The front scrubbing roller of a pool robot turns in a bearing at each end. The part wanted carries one bearing bushing and fixes it to the side wall, so that the roller goes in from below as a unit.

- Datum: the roller's axis; x from the robot's middle.
- Side wall: x 156 to 159, with a slot 22.4 mm wide, open below and round at the top, centred on the axis. It has 3.9 mm holes 25 mm to the front and rear of the axis, reached from outside.
- Bushing: 25.5 mm long, pushed in from the inner end. Its outside is 17.1 mm over the first 2.8 mm, then tapers from 16.9 to 16.2 mm. Its flange, 22 mm across, lies at x 143 to 145.5.
- A gear's shank starts at x 172.
- Load: 240 N across the axis when the roller jams.
- Permanently wet, chlorine, sand.
- 60,000 a year, same part left and right.

With 26.5 mm between the bushing's flange and the gear, I use nearly all of it: a barrel 25.9 mm long and 22 mm across supports the whole bushing and keeps the roller from tilting.

The barrel passes through the wall's slot. Its round outside bears on the slot's top and sides, so pushes from the floor go straight into the wall. It is mainly downward pulls that load the screws. A 2.5 mm plate lies on the wall's inner face and reaches to both holes, where two posts 12 mm deep take 3.5 mm screws from outside.

The bore is 17 mm for its first 2.9 mm, a light press on the bushing, then tapers with it so that both parts draw from their moulds. Acetal is stiff, takes thread-forming screws well and hardly changes size in water. The part is symmetrical front to rear, so it fits either side.

The part in build123d (millimetres):

```python
"""Brush holder. Z = 0 is the plate's outer face, 155.9 from the robot's middle; Z points outward along the roller's axis, and X to the front."""

import math
from build123d import *

WALL = 2.5
HOLDER_R = 11
HOLDER_DEEP = 10.4
HOLDER_SCREW = 25
PILOT = {3.5: 2.8, 4.2: 3.4}  # for thread-forming screws


def lean(degrees):
    return math.tan(math.radians(degrees))


def cut(*tools):
    add(list(tools), mode=Mode.SUBTRACT)


def outline(points):
    """A closed wire through corners (u, v), or (u, v, radius) where they are rounded."""
    spots, runs = [Vector(p[0], p[1]) for p in points], []
    for k, (p, b) in enumerate(zip(points, spots)):
        u, v = (spots[k - 1] - b).normalized(), (spots[(k + 1) % len(spots)] - b).normalized()
        half, r = math.radians(u.get_angle(v)) / 2, p[2] if len(p) > 2 else 0
        runs.append([b + u * (r / math.tan(half)), b + (u + v).normalized() * (r / math.sin(half) - r), b + v * (r / math.tan(half))] if r else [b])
    edges = []
    for run, following in zip(runs, runs[1:] + runs[:1]):
        edges += [Edge.make_three_point_arc(*run)] if len(run) > 1 else []
        edges.append(Edge.make_line(run[-1], following[0]))
    return Wire(edges)


def turned(points, at=(0, 0), plane=Plane.XY):
    """A profile (r, z) revolved about an upright axis."""
    return plane * Pos(at[0], at[1]) * Solid.revolve(Plane.XZ * Face(outline(points)), 360, Axis.Z)


def post(at, d, z0, z1, draft=1.0, plane=Plane.XY):
    """A round boss or hole of diameter d at z0, narrowing by the draft angle toward z1."""
    return turned([(0, z0), (d / 2, z0), (d / 2 - abs(z1 - z0) * lean(draft), z1), (0, z1)], at, plane)


def pilot(at, screw, z0, z1, plane=Plane.XY):
    """The hole for a thread-forming screw that enters at z0, with its lead-in."""
    r, way = PILOT[screw] / 2, math.copysign(1, z1 - z0)
    return turned([(0, z0 - way), (r + 0.5, z0 - way), (r + 0.5, z0), (r + 0.05, z0 + way * 0.6), (r + 0.05 - abs(z1 - z0) * lean(0.65), z1), (0, z1)], at, plane)


with BuildPart() as holder:
    with BuildSketch():
        SlotOverall(2 * HOLDER_SCREW + 10, 10)
        Circle(HOLDER_R + 5)
        make_hull()
    extrude(amount=-WALL)
    add([post((0, 0), 2 * HOLDER_R, 0, 15.5), post((0, 0), 2 * HOLDER_R, -WALL, -HOLDER_DEEP), *(post((s * HOLDER_SCREW, 0), 7.6, -1, -12) for s in (1, -1))])
    cut(turned([(0, -HOLDER_DEEP), (8.5, -HOLDER_DEEP), (8.5, 2.9 - HOLDER_DEEP), (8.15, 15.5), (0, 15.5)]), *(pilot((s * HOLDER_SCREW, 0), 3.5, 0, -13) for s in (1, -1)))

result = holder.part
```
